This is the foot of a floor-mounted welding robot; we need 300 a year. Heights are from the floor, radii from the upright turning axis.

- Floor: four M16 studs on a 304 mm square.
- Reducer output, fixed to the base: Ø160 spigot facing down at height 160, nine M10 threads on Ø125, an 8 mm dowel at radius 62.5. Its turning case, Ø182, comes down to 165; the case's Ø222 flange and screw heads come down to 184.
- Cable guide on the axis: enters from below, Ø54 pilot, flange face at 140 with four screws on Ø70.
- Turret: its disc turns at 210; its stop dog sweeps radius 211 to 239 above height 150.
- Stop pin: Ø36 shank, 40 deep, upright at radius 225 behind, seat face at 144. It takes 24 kN, 49 above that face.
- Connector plate: 228 × 120, upright, 266 behind, centred at 70. Keep its room free of floor dust.
- Cables: they leave that room toward the axis through a rubber entry plate, which fills a 112 × 36 cut-out.
- Grease: from an M6 nipple on the drum's side, at 186, a 6 mm tube leads to an M6 thread under the reducer, at radius 48.
- Zero pin: Ø6, through the stop dog into the base's front, at 170.

The arm weighs 200 kg and tilts the base with up to 2,000 N m.

The base doesn't move, so its weight costs no torque, and it needs closed rooms and ribs in one piece. I sand-cast it in iron with two cores and mill the seats.

A drum with walls of about 7 mm carries the load to a foot 408 across. Square to the foot, the tilt puts 2,000 / 0.304 / 2 = 3.3 kN on each of two studs. When the arm points across a corner, one stud takes the most: 2,000 / 0.430 = 4.7 kN. The reducer sits on a boss 20 mm thick in an 11 mm deck. Under it a 9 mm ring rib surrounds the screws, and eight 7 mm ribs run out to the drum, so that the deck doesn't flex like a drumskin.

The connector box has its own front wall and floor, which shut out the open room under the deck. Its top is at 138, below the dog. A beam 70 wide and 41 deep crosses the box and holds the stop pin's full 40 mm, with 7 mm of iron left under the hole. The cable guide's bore has a 30° lead-in from below, so that an O-ring can enter uncut.

The model, in CadQuery:

```python
"""Base."""

import math
import cadquery as cq

CLEAR = {10: 11, 16: 18}
ONE = [(0, 0)]
STOCK = 3  # machining stock on castings
POINT = 0.3  # a 118 degree drill point, in diameters
CARRIER_DOWEL = (8, 20, 12)
J1_OUTPUT = 160
J1_OUTPUT_HOLES = (125, 9)  # circle, count
J1_STOP_SHANK = (36, 40)
J1_BUFFER = (62, 30)
FOOT_W, FOOT_T, FOOT_CORNER = 408, 25, 44
DRUM_R, DRUM_H, BASE_WALL = 190, 205, 7
PANEL_W, PANEL_R, PANEL_H = 226, 203, 182
BOX_W, BOX_BACK, BOX_H = 256, 266, 138  # connector box
BOX_FRONT, BOX_FLOOR = 170, 10  # its front wall and floor close it off from the open room under the deck
DECK_UNDER, DECK_TOP, DECK_BOSS = 146, 157, 176
RIB_COUNT, RIB_T, RIB_FOOT, RING_RIB_R = 8, 7, 100, 79  # a ring round the carrier's screws, and ribs from it to the drum
J1_SEAT, J1_UNDER, J1_TUBE_PILOT = 160, 140, 54
TUBE_LEAD = (30, 2)  # angle and depth of the lead-in by which the tube's O-ring enters its bore from below
ANCHOR_SQUARE, DOG_PATH, DOG_ZERO = 304, 225, 170
PLATE_Z = 70
PLATE_WINDOW = (192, 84)
ENTRY_WINDOW = (112, 36)  # a size 24B cut-out for the cable entry plate


def side(out, x=0, y=0, z=0):
    """The face through (x, y, z) that looks along 'out'. Across it lie y and z, x and z, or x and y."""
    normal = {"X": (1, 0, 0), "Y": (0, 1, 0), "Z": (0, 0, 1)}[out[1]]
    across = (0, 1, 0) if out[1] == "X" else (1, 0, 0)
    return cq.Plane((x, y, z), across, cq.Vector(*normal) * (1 if out[0] == "+" else -1))


def polar(radius, angle):
    return radius * math.cos(math.radians(angle)), radius * math.sin(math.radians(angle))


def ring(circle, count, start=None):
    """Spots evenly round a circle, half a step off the axes unless 'start' says otherwise."""
    return [polar(circle / 2, (180 / count if start is None else start) + k * 360 / count) for k in range(count)]


def grid(w, h):
    return [(u * w / 2, v * h / 2) for u, v in ((1, 1), (-1, 1), (-1, -1), (1, -1))]


def broken(points):
    """An outline of (d, z) or (d, z, chamfer) as plain (radius, z) corners."""
    corners, out = [cq.Vector(p[0] / 2, p[1], 0) for p in points], []
    for k, (p, here) in enumerate(zip(points, corners)):
        ends = [corners[k - 1], corners[(k + 1) % len(corners)]]
        out += [here + (end - here).normalized() * p[2] for end in ends] if len(p) > 2 and p[2] else [here]
    return [(v.x, v.y) for v in out]


def lathed(points, plane="XY", spots=ONE):
    """Solids of revolution about the plane's z, one at each spot."""
    piece = cq.Workplane("XZ").polyline(broken(points)).close().revolve(360, (0, 0, 0), (0, 1, 0)).val()
    return cq.Workplane(plane).pushPoints(spots).eachpoint(lambda loc: piece.moved(loc), True)


def outline(points):
    return cq.Sketch().face(cq.Wire.makePolygon([cq.Vector(u, v, 0) for u, v in points], close=True))


def plate(plane, w, h, r, height, taper=0):
    """A block with rounded corners that rises from the plane."""
    return cq.Workplane(plane).placeSketch(cq.Sketch().rect(w, h).vertices().fillet(r)).extrude(height, taper=taper)


def post(plane, d, height, draft=0):
    """A round boss or plug that rises from the plane and narrows by its draft."""
    top = d - 2 * height * math.tan(math.radians(draft))
    return lathed([(0, 0), (d, 0), (top, height), (0, height)], plane)


def bored(plane, spots, d, depth):
    """Plain holes that break through at 'depth'."""
    return cq.Workplane(plane).pushPoints(spots).circle(d / 2).extrude(-depth - 1)


def drilled(plane, spots, d, depth, drill, drill_depth):
    """Blind tapped or reamed holes, with the drill's hole and point below."""
    return lathed([(0, 0), (d, 0), (d, -depth), (drill, -depth), (drill, -drill_depth), (0, -drill_depth - POINT * drill)], plane, spots)


def box(x, y, z):
    return cq.Workplane("XY").box(x[1] - x[0], y[1] - y[0], z[1] - z[0], centered=False).translate((x[0], y[0], z[0]))


def base_skin():
    # drum with the raised panel on its front
    plan = (
        cq.Sketch()
        .circle(PANEL_R)
        .push([(0, -PANEL_R / 2)])
        .rect(PANEL_W, PANEL_R + 10, mode="i")
        .reset()
        .vertices("<Y")
        .fillet(14)
    )
    panel = (
        cq.Workplane(side("+Z", z=-STOCK))
        .placeSketch(plan)
        .extrude(PANEL_H + STOCK, taper=1)
        .faces(">Z").edges().fillet(9)
    )
    drum = post(side("+Z", z=-STOCK), 2 * DRUM_R + 2, DRUM_H + STOCK, 1).faces(">Z").edges().fillet(3)

    # connector box
    housing = (
        plate(side("+Z", 0, BOX_BACK + 4 - 80, -STOCK), BOX_W, 160, 12, BOX_H + STOCK, taper=1)
        .faces(">Z").edges().fillet(6)
    )

    a, b = FOOT_W / 2, FOOT_W / 2 - FOOT_CORNER
    foot = outline([(a, b), (b, a), (-b, a), (-a, b), (-a, -b), (-b, -a), (b, -a), (a, -b)]).vertices().fillet(40)
    sole = (
        cq.Workplane(side("+Z", z=-STOCK))
        .placeSketch(foot)
        .extrude(FOOT_T + STOCK, taper=1.5)
        .faces(">Z").edges().fillet(4)
    )
    stop_boss = post(side("+Z", 0, DOG_PATH, BOX_H - 2), J1_BUFFER[0] + 2, 8 + STOCK, 5)

    # blend between drum and foot
    corner = (DRUM_R + 1.2, FOOT_T + 1.5)
    section = (
        outline([
            (DRUM_R - 4, FOOT_T - 2), (DRUM_R + 9.5, FOOT_T - 2), (DRUM_R + 9.5, FOOT_T + 0.2),
            corner, (DRUM_R - 1, FOOT_T + 30), (DRUM_R - 4, FOOT_T + 30),
        ])
        .vertices(cq.selectors.NearestToPointSelector((*corner, 0)))
        .fillet(8)
    )
    blend = cq.Workplane("XZ").placeSketch(section).revolve(360, (0, 0, 0), (0, 1, 0))

    # tray for the reducer
    tray = lathed([
        (0, DECK_TOP + 8 + STOCK), (DECK_BOSS, DECK_TOP + 8 + STOCK), (DECK_BOSS + 4, DECK_TOP),
        (2 * (DRUM_R - BASE_WALL - 4), DECK_TOP, 4), (2 * (DRUM_R - BASE_WALL - 3), DRUM_H + 1), (0, DRUM_H + 1),
    ])
    recess = lathed(
        [(0, DECK_TOP + 4), (J1_OUTPUT - 8, DECK_TOP + 4), (J1_OUTPUT - 6, DECK_TOP + 12), (0, DECK_TOP + 12)],
        side("+Z", z=2),
    )

    # boss of the grease nipple
    nipple_boss = plate(side("+Z", 10 - DRUM_R, 0, DECK_TOP - 2), 12, 22, 4, 196 - DECK_TOP, taper=1.5)

    return (
        panel.union(drum)
        .union(housing)
        .union(sole)
        .union(stop_boss)
        .union(blend)
        .cut(tray)
        .cut(recess)
        .union(nipple_boss)
    )


def base_core():
    """The room under the deck, open to the floor, and the connector box with its two windows."""
    inner = 2 * (DRUM_R + 1 - BASE_WALL)
    core = lathed([
        (0, -40), (inner, -40), (inner, -STOCK), (inner - 5, DECK_UNDER, 6), (166, DECK_UNDER),
        (156, J1_UNDER - STOCK), (46, J1_UNDER - STOCK), (46, DRUM_H + 20), (0, DRUM_H + 20),
    ])
    behind_panel = (
        cq.Sketch()
        .circle(PANEL_R - BASE_WALL - 1)
        .push([(0, -PANEL_R / 2 - 40)])
        .rect(PANEL_W - 24, PANEL_R - 60, mode="i")
        .reset()
        .vertices("<Y")
        .fillet(8)
    )
    core = (
        core.union(cq.Workplane(side("+Z", z=12)).placeSketch(behind_panel).extrude(DECK_UNDER - 18, taper=1))
        .union(plate(side("+Z", 0, BOX_FRONT - 30, -40), BOX_W - 20, 60, 10, BOX_H - BASE_WALL + 40))
        .cut(box((-BOX_W / 2, BOX_W / 2), (BOX_FRONT, BOX_BACK), (-40, BOX_H)))
    )

    inside, outside = 2 * RING_RIB_R, 2 * (RING_RIB_R + RIB_T + 2)
    core = core.cut(lathed([
        (inside - 1, DECK_TOP), (inside, RIB_FOOT, 2), (outside, RIB_FOOT, 2),
        (outside + 3, DECK_UNDER - 6), (outside + 15, DECK_UNDER), (outside + 15, DECK_TOP),
    ]))
    rib = box((RING_RIB_R + 3, PANEL_R), (-RIB_T / 2, RIB_T / 2), (RIB_FOOT, DECK_TOP))
    for k in range(RIB_COUNT):
        core = core.cut(rib.rotate((0, 0, 0), (0, 0, 1), k * 360 / RIB_COUNT))

    # way for the grease tube
    core = core.union(
        post(side("+X", RING_RIB_R - 4, 0, J1_UNDER - 14), 20, RIB_T + 14).rotate((0, 0, 0), (0, 0, 1), 202)
    )

    front, back = BOX_FRONT + BASE_WALL, BOX_BACK - 18
    return (
        core.union(plate(side("+Z", 0, (front + back) / 2, BOX_FLOOR), BOX_W - 20, back - front, 10, BOX_H - BASE_WALL - BOX_FLOOR))
        .union(plate(side("+Y", 0, BOX_BACK - 30, PLATE_Z), *PLATE_WINDOW, 5, 70))
        .union(plate(side("+Y", -18, front + 1, PLATE_Z), *ENTRY_WINDOW, 4, -BASE_WALL - 2))
        # beam that carries the stop pin
        .cut(plate(side("-Z", 0, (BOX_FRONT + back) / 2 + 2, BOX_H), 70, back - BOX_FRONT + 4, 6, J1_STOP_SHANK[1] + 1))
    )


base = base_skin().cut(base_core())

# sole and its reliefs
base = base.cut(box((-260, 260), (-260, 310), (-6, 0)))
for x in (-55, 55):
    base = base.cut(box((x - 26, x + 26), (-260, 310), (-3, 3)))

# seat of the reducer's carrier
under = side("-Z", z=J1_UNDER)
base = base.cut(post(under, 150, 6))
base = base.cut(lathed([
    (0, 10), (186, 10), (186, 4),
    (J1_OUTPUT + 1, 4), (J1_OUTPUT, 3.5), (J1_OUTPUT, 0),
    (J1_TUBE_PILOT + 1, 0), (J1_TUBE_PILOT, -0.5), (J1_TUBE_PILOT, -21), (0, -21),
], side("+Z", z=J1_SEAT)))

# a slot for a dowel that only clocks a piloted piece
d, length, pressed = CARRIER_DOWEL
depth = length - pressed + 0.5
base = base.cut(plate(side("+Z", J1_OUTPUT_HOLES[0] / 2, 0, J1_SEAT - depth), d + 2, d + 0.04, d / 2 - 0.1, depth))

base = (
    base.cut(bored(under, ring(*J1_OUTPUT_HOLES), CLEAR[10], J1_SEAT - J1_UNDER))
    .cut(drilled(under, ring(70, 4), 5, 11, 4.2, 13.4))
    .cut(bored(under, [polar(48, 160)], 6, J1_SEAT - J1_UNDER))  # fed from the nipple by a tube
    .cut(drilled(side("-Z"), [(-120, 184), (184, -120)], 12, 14, 11.8, 15.5))  # 12 H7
)

angle, depth = TUBE_LEAD
base = base.cut(post(side("+Z", z=J1_UNDER), J1_TUBE_PILOT + 2 * depth * math.tan(math.radians(angle)), 2 * depth, angle))

# anchors
anchor_face, anchors = side("+Z", z=FOOT_T - 1), grid(ANCHOR_SQUARE, ANCHOR_SQUARE)
base = base.cut(cq.Workplane(anchor_face).pushPoints(anchors).circle(34 / 2).extrude(16))
base = base.cut(bored(anchor_face, anchors, CLEAR[16], FOOT_T - 1))

# seat of the stop pin
shank, depth = J1_STOP_SHANK
base = base.cut(lathed([
    (0, 6), (J1_BUFFER[0] + 8, 6), (J1_BUFFER[0] + 8, 0),
    (shank + 1, 0), (shank, -0.5), (shank, -depth), (0, -depth),
], side("+Z", 0, DOG_PATH, BOX_H + 6)))

# face and taps of the connector plate
base = base.cut(box((-140, 140), (BOX_BACK, BOX_BACK + 8), (PLATE_Z - 85, PLATE_Z + 85)))
base = base.cut(drilled(side("+Y", 0, BOX_BACK, PLATE_Z), [(u, v) for u in (-105, -4, 105) for v in (-53, 53)], 5, 10, 4.2, 12.4))

# grease nipple and drains
base = base.cut(bored(side("-X", 2.2 - DRUM_R, 0, 186), ONE, 6, 14))
base = base.cut(bored(side("+Z", z=DECK_TOP), ring(300, 4, 25), 8.5, DECK_TOP - DECK_UNDER))

# at the turret's zero a plain pin slides through its stop dog into the base
base = base.cut(lathed(
    [(0, 0), (6, 0), (6, -12), (5.8, -12), (0, -12 - POINT * 5.8)],  # 6 H7
    side("-Y", 0, 3 - PANEL_R, DOG_ZERO),
))

result = base
```
